- A bracket that carries the deck's edge outside the main beam of a rail cart. Six per cart, 240 a year.
- The beam's outer wall is upright and 3.4 mm thick. The deck lies square on top of it and overhangs by 75 mm.
- Measured from the corner of wall and deck: a skirt's back face stands 60 mm out and hangs 100 mm down. The bracket should not show below it.
- The corner between wall and deck carries a continuous weld.
- Worst load: 2.45 kN, set down on the very edge of the deck.

A load of 2.45 kN at 75 mm gives 184 N m at the wall. With 4.8 mm S235 plate, 90 mm deep at the root less an 8 mm corner cut, the section modulus is 5,300 mm³ and the stress 35 MPa.

The wall is the more delicate partner, because it is only 3.4 mm thick. A deep root spreads the push at the bottom of the bracket and the pull at the top: the couple is about 184 N m over 0.08 m, or 2.3 kN. I still want a loaded test of the wall there.

The lower edge rises from 90 to 70 mm at the skirt, so the bracket stays hidden. The chamfer clears the deck's weld. It is a flat laser-cut piece with no bend and no hand, so all six places take the same one.

The model, in build123d:

```python
"""Outrigger."""

from build123d import *

PLATE = 4.76
SKIRT_X = 485
BEAM_X = 343
BEAM_W = 164
WEB_X = BEAM_X + BEAM_W / 2


def corner(sketch, *spots):
    """The sketch's corners that lie at these spots."""
    return [sketch.vertices().sort_by_distance((x, y, 0))[0] for x, y in spots]


with BuildPart() as part:
    with BuildSketch() as sketch:
        Polygon((0, 0), (0, -90), (SKIRT_X - WEB_X, -70), (SKIRT_X - WEB_X, 0), align=None)
        chamfer(corner(sketch, (0, 0)), 8)
    extrude(amount=PLATE)

result = part.part
```
